Two jaw tails in a wire nipper must be squeezed together by a piston that moves along the axis between them. This part, fixed to the piston's front, does it.

- The tail ends lie opposite each other and are rounded to a 3 mm radius. The rounding's centre is 4.35 mm off the axis with the jaws open and 0.6 mm with them shut.
- Net thrust 113 N; each tail needs at least 120 N at the end of the stroke. Assume greased friction of 0.12.
- Stroke at most 16 mm. It must let go by itself when the air is vented.
- The piston can turn freely.
- Piston: 16 mm outside, with a 13.8 mm H6 seat 6 mm deep, then a 13 mm pocket. At the start of the stroke its front face lies 6.6 mm behind the roundings' centres.
- A spring of 16.5 mm inside diameter surrounds it.
- Sliding contact, 120 strokes a minute; 1,500 pieces a year.

Since the piston can turn, the working surface has to be round: a hollow cone. Its half-angle follows from two limits. Each tail gets 56.5 / tan(angle + 7°), which reaches 120 N up to about 18°. The tails close by 3.75 mm, and 3.75 / tan(angle) stays within 16 mm from about 13° up. I take 15°: 140 N and a 14 mm stroke. That is also well above the 7° friction angle, so the cone lets go.

The hollow is 17 mm long, from 15.1 mm at the mouth to 6 mm, so the tails touch it more than 1 mm from either end. The outside is 16 mm, inside the spring. That leaves only 0.4 mm of wall at the mouth, just ahead of where the contact starts. The broken outer edge narrows the rim itself to 0.24 mm.

The part is turned from 100Cr6, hardened, then ground in the hollow and on the shank. The 13.84 mm shank presses into the seat, and thrust holds its shoulder against the piston. A small undercut there lets the grinding wheel run out.

The part in CadQuery (millimetres):

```python
"""Cone.

The solid's x runs from the mouth back to the piston, whose front face is at x = 7.
The apex, PISTON_X and CONE_X are places in the whole nipper, with x from the nose of its barrel.
"""

from math import cos, hypot, radians, sin, sqrt, tan
import cadquery as cq

BARREL_L = 95.5
PIVOT_X = 7
SPIGOT_L = 16  # its end is the piston's rear stop
PISTON_L = 30
NECK_D = 16
SOCKET_D = 13.8
CONE_ANGLE = 15  # half-angle
CONE_L, CONE_HEAD_L, CONE_SHANK_L = 17, 7, 5
CONE_END_WALL = 1.5
CONE_SHANK_D = SOCKET_D + 0.04  # press fit; the work only ever pushes it onto its shoulder
UNDERCUT_R, UNDERCUT_DEPTH = 0.5, 0.25  # run-out for the grinding wheel
EDGE_BREAK = 0.2
OPENING = 6  # degrees that each jaw stands open
PAD_GAP = 0.15
TAIL_L = 36
TAIL_END_R = 3.45
CROWN_R = 3
CROWN_T = 6.3


def cone_apex(opening):
    """Where the cone's apex lies when it touches the crowns of jaws that stand so far open."""
    jaw, slope = radians(opening), radians(CONE_ANGLE)
    centre_x = TAIL_L * cos(jaw) - PAD_GAP * sin(jaw) + (TAIL_END_R - CROWN_R) * sin(slope)
    centre_y = TAIL_L * sin(jaw) + PAD_GAP * cos(jaw) + (TAIL_END_R - CROWN_R) * cos(slope)
    radius = hypot(centre_y, CROWN_T / 2 - CROWN_R) + CROWN_R / cos(slope)
    return PIVOT_X + centre_x + radius / tan(slope)


PISTON_X = BARREL_L - SPIGOT_L - PISTON_L
CONE_X = PISTON_X - CONE_HEAD_L
CONE_MOUTH_D = 2 * (cone_apex(OPENING) - CONE_X) * tan(radians(CONE_ANGLE))
CONE_END_D = CONE_MOUTH_D - 2 * CONE_L * tan(radians(CONE_ANGLE))

undercut_x = CONE_HEAD_L + UNDERCUT_R
undercut_half_w = sqrt(UNDERCUT_R**2 - (UNDERCUT_R - UNDERCUT_DEPTH) ** 2)

cone = (
    cq.Workplane("XY")
    .moveTo(0, CONE_MOUTH_D / 2)
    .lineTo(CONE_L, CONE_END_D / 2)
    .lineTo(CONE_L, CONE_END_D / 2 + CONE_END_WALL)
    .lineTo(CONE_HEAD_L + CONE_SHANK_L, CONE_SHANK_D / 2)
    .lineTo(undercut_x + undercut_half_w, CONE_SHANK_D / 2)
    .threePointArc(
        (undercut_x, CONE_SHANK_D / 2 - UNDERCUT_DEPTH),
        (undercut_x - undercut_half_w, CONE_SHANK_D / 2),
    )
    .lineTo(CONE_HEAD_L, CONE_SHANK_D / 2)
    .lineTo(CONE_HEAD_L, NECK_D / 2)
    .lineTo(EDGE_BREAK, NECK_D / 2)
    .lineTo(0, NECK_D / 2 - EDGE_BREAK)
    .close()
    .revolve(360, (0, 0, 0), (1, 0, 0))
)

result = cone
```
